Something soft must sit between a drone's landing runner and the ground.

The runner is a level aluminium tube, 18 mm in diameter. At each end, 136 mm of it is bare, between a leg fitting and the tube's end. That fitting reaches 11.5 mm below the tube's axis and must not touch flat ground when the aircraft stands. There is free space all round.

A hard landing puts 121 N on each end. The part should stay on without being fixed and be cheap to replace by hand, since stubble and stones will wear it. It gets wet and muddy. 800 a year.

Wear and hand replacement point to a simple length of foam tube, cut from extruded stock. It needs no mould, and a farmer can pull off a torn one.

I make the bore 16 mm for the 18 mm runner. The foam stretches by an eighth as it is pushed on, and that grip holds it without glue or clip.

The outside is 36 mm. On flat ground the runner's axis then stands about 18 mm up, and the leg fitting clears the ground by 6.5 mm before the foam gives. How much of that remains after a landing at 121 N depends on the foam's grade and has to be tested.

At 135 mm long it covers almost the whole bare end. That spreads the load and keeps the tube's sawn edge off the ground.

The model, in build123d:

```python
"""Skid sleeve."""

from build123d import *

FOAM_D = 36
FOAM_BORE = 16
FOAM_L = 135
UP = (0, 0, 1)
FOOT = (Align.CENTER, Align.CENTER, Align.MIN)
CUT = Mode.SUBTRACT


def rod(d, start, way, length, mode=Mode.ADD):
    with Locations(Plane(start, z_dir=way)):
        Cylinder(d / 2, length, align=FOOT, mode=mode)


def hole(d, start, way, depth):
    rod(d, start, way, depth, CUT)


with BuildPart() as sleeve:
    rod(FOAM_D, (0, 0, 0), UP, FOAM_L)
    hole(FOAM_BORE, (0, 0, 0), UP, FOAM_L)

result = sleeve.part
```
